This sleeve ties a turntable's tilt drive to the left head of its yoke; it takes 834 N from the cradle and 320 N m of reaction. Depths, in mm, run inward from the head's outer face. The head is hollow from 28 to 95 deep; its outer wall is bored 146 and its inner wall, at 95 to 107, is bored 100. The outer face has six M5 threads on a 157 circle and a 4 mm dowel. Two bearings, 85 across, lie at 65 to 91 and must slide. A 90 x 10 shaft seal lies at 96 to 106. The gear's fixed ring, 110 across, seats at 16.2 on twelve M5 on a 100 circle; its 81 cup turns behind it. Outside the head, the motor's 110 spigot and flange seat at 16, four M5 on a 126.6 circle, and a 146-bore cover seats at 9, six M4 on a 162 circle. Two 14 mm lead ways are needed at radius 63.3, and an M4 thread for a bonding screw, reached from outside, 45 degrees from the top toward the front. Rain; 40 a year.

Gear, motor and bearings must share one axis, so one turned piece of 6061 holds them all. Its bores open in steps toward the outside, 85, 88 and 110 mm, so they can be cut from one end and the drive goes in from there.

The shoulder behind the bearings lies at 92 mm, 1 mm past them. With no clamp, the pair can slide as the yoke warms.

The gear ring's twelve screws share 320 N m at 50 mm radius, 533 N each. A 9 mm flange, 170 mm across, lies on the head and takes six sunk M5 screws, with the cover's M4 threads between them.

Three O-ring grooves seal the nose, the head and the cover. The lead ways run lengthwise through the 18 mm wall beside the gear. They leave only 1.3 mm to the gear's bore and 1.2 mm under the grooves. That is thin, but these places carry little load.

CAD program (FreeCAD, mm):

```python
"""Gear sleeve. z = 0 is the head's outer face and z points outward, so depths into the head are negative; x points up, y to the rear."""

import math
import FreeCAD as App
import Part
from FreeCAD import Vector

PITCH = {2: 0.4, 3: 0.5, 4: 0.7, 5: 0.8, 6: 1, 8: 1.25, 10: 1.5}  # ISO 261 coarse
TAP_DRILL = {2: 1.6, 3: 2.5, 4: 3.3, 5: 4.2, 6: 5, 8: 6.8, 10: 8.5}
CLEARANCE = {2: 2.4, 3: 3.4, 4: 4.5, 5: 5.5, 6: 6.6, 8: 9}  # ISO 273 medium
COUNTERBORE = {4: 10, 5: 10, 6: 11, 8: 14}
DRILL_POINT = 140
LEAD_IN = 0.5
PILOT_PLAY, WIDE_PILOT_PLAY = 0.03, 0.1  # off the spigot; the second for housings and covers
CORD_GROOVE_W = 2.8
CORD_GROOVE_H = 1.5


def spaced(count, start=0):
    return [start + k * 360 / count for k in range(count)]


def around(radius, angles, z):
    """Places on a bolt circle."""
    return [App.Placement(Vector(), App.Rotation(Vector(0, 0, 1), a)) * App.Placement(Vector(radius, 0, z), App.Rotation())
            for a in angles]


ARM_IN = 215
HEAD_OUT = 322
CAP_D = 170
SLEEVE_FLANGE = 9
EL_BEARING_OUTER, EL_BEARING_WIDTH = 85, 13  # 71912
SEAL_OD = 90
SEAL_W = 10
SLEEVE_D = 146
SLEEVE_NOSE_D = 100
SLEEVE_WEB = 10
SLEEVE_FLOOR = -62
EL_SHOULDER_D = 78
SLEEVE_END = ARM_IN - HEAD_OUT + LEAD_IN
EL_BEARING_TOP = -65
EL_BEARING_FOOT = EL_BEARING_TOP - 2 * EL_BEARING_WIDTH
EL_FLOAT = 1  # room for the bearings to slide toward the shoulder
TRUNNION_END = -50
SLEEVE_BOLT_R = 78.5
LEAD_WAY_D = 14
NOSE_CORD_Z = -101
SLEEVE_CORD_Z = -8
BOND_SCREW_ANGLE = 45  # from the top toward the front
MOTOR_BOLT_R = 81
GEAR_D = 110
GEAR_BOLT_R = 50
GEAR_ROOM_D = 88
CUP_L = 23.8
OUTPUT_T = 10
OUTPUT_TOP = TRUNNION_END + OUTPUT_T
GEAR_SEAT = OUTPUT_TOP + CUP_L
GEAR_SLEEVE_TOP, GEAR_CORD_Z, GEAR_WAY_R, GEAR_WAY_ANGLES = 16, 12.5, 63.3, (170, 190)

# steps (diameter, up to z), from the bottom upward
SLEEVE_OUTSIDE = [
    (SLEEVE_NOSE_D - PILOT_PLAY, SLEEVE_FLOOR - SLEEVE_WEB),
    (SLEEVE_D - WIDE_PILOT_PLAY, 0),
    (CAP_D, SLEEVE_FLANGE),
    (SLEEVE_D - WIDE_PILOT_PLAY, GEAR_SLEEVE_TOP),
]
SLEEVE_INSIDE = [
    (SEAL_OD, SLEEVE_END + SEAL_W + LEAD_IN),
    (EL_SHOULDER_D, EL_BEARING_FOOT - EL_FLOAT),
    (EL_BEARING_OUTER, SLEEVE_FLOOR),
    (GEAR_ROOM_D, GEAR_SEAT),
    (GEAR_D, GEAR_SLEEVE_TOP),
]


def revolved(points):
    """Revolves a closed profile of points (radius, z) about the z axis."""
    corners = [Vector(r, 0, z) for r, z in points]
    face = Part.Face(Part.makePolygon(corners + corners[:1]))
    return face.revolve(Vector(0, 0, 0), Vector(0, 0, 1), 360)


def drill_tip(d):
    return d / 2 * math.tan(math.radians(90 - DRILL_POINT / 2))


def through_hole(d, depth):
    return Part.makeCylinder(d / 2, depth, Vector(0, 0, -depth))


def tapped_hole(size, depth):
    """The full diameter of a blind hole runs three pitches past its thread."""
    drill, deep = TAP_DRILL[size] / 2, depth + 3 * PITCH[size]
    return revolved([(0, 0), (size / 2, 0), (size / 2, -depth), (drill, -depth), (drill, -deep),
                     (0, -deep - drill_tip(2 * drill))])


def counterbored_hole(size, depth, head):
    wide, drill = COUNTERBORE[size] / 2, CLEARANCE[size] / 2
    return revolved([(0, 0), (wide, 0), (wide, -head), (drill, -head), (drill, -depth), (0, -depth)])


def cord_groove(d, z):
    root, low, high = d / 2 - CORD_GROOVE_H, z - CORD_GROOVE_W / 2, z + CORD_GROOVE_W / 2
    return revolved([(root, low), (d / 2 + 1, low), (d / 2 + 1, high), (root, high)])


def stairs(steps):
    levels = [SLEEVE_END] + [z for _, z in steps]
    return [(d / 2, z) for (d, top), foot in zip(steps, levels) for z in (foot, top)]


def half_section():
    """The half section of the sleeve as points (radius, z), with a lead-in on each outside corner."""
    points = stairs(SLEEVE_OUTSIDE) + stairs(SLEEVE_INSIDE)[::-1]
    section = []
    for a, b, c in zip(points[-1:] + points[:-1], points, points[1:] + points[:1]):
        outside_corner = (b[0] - a[0]) * (c[1] - b[1]) > (b[1] - a[1]) * (c[0] - b[0])
        if outside_corner and min(math.dist(a, b), math.dist(b, c)) > 2 * LEAD_IN:
            size = 1 if b == (CAP_D / 2, SLEEVE_FLANGE) else LEAD_IN
            for end in (a, c):
                t = size / math.dist(b, end)
                section.append((b[0] + t * (end[0] - b[0]), b[1] + t * (end[1] - b[1])))
        else:
            section.append(b)
    return section


bond_place = (App.Placement(Vector(), App.Rotation(Vector(0, 0, 1), -BOND_SCREW_ANGLE))
              * App.Placement(Vector(CAP_D / 2, 0, SLEEVE_FLANGE / 2), App.Rotation(Vector(0, 1, 0), 90)))

# Each place lies in a mouth, with its z pointing out of the metal.
GEAR_SLEEVE_HOLES = [
    (counterbored_hole(5, SLEEVE_FLANGE, 5.5), around(SLEEVE_BOLT_R, spaced(6, 30), SLEEVE_FLANGE)),
    (through_hole(4, SLEEVE_FLANGE), around(SLEEVE_BOLT_R, [75], SLEEVE_FLANGE)),  # dowel
    (tapped_hole(4, 7.5), [bond_place]),
    (through_hole(4, SLEEVE_FLANGE), around(MOTOR_BOLT_R, spaced(6), SLEEVE_FLANGE)),  # cover taps
    (tapped_hole(5, 13), around(GEAR_BOLT_R, spaced(12, 15), GEAR_SEAT)),  # spline taps
    (tapped_hole(5, 12), around(GEAR_WAY_R, spaced(4, 45), GEAR_SLEEVE_TOP)),  # frame taps
    (through_hole(LEAD_WAY_D, GEAR_SLEEVE_TOP - SLEEVE_FLOOR + SLEEVE_WEB),
     around(GEAR_WAY_R, GEAR_WAY_ANGLES, GEAR_SLEEVE_TOP)),
]

sleeve = revolved(half_section())
for d, z in ((SLEEVE_NOSE_D, NOSE_CORD_Z), (SLEEVE_D, SLEEVE_CORD_Z), (SLEEVE_D, GEAR_CORD_Z)):
    sleeve = sleeve.cut(cord_groove(d, z))
for hole, places in GEAR_SLEEVE_HOLES:
    sleeve = sleeve.cut([hole.transformed(place.toMatrix()) for place in places])

result = sleeve
Part.show(result)
```
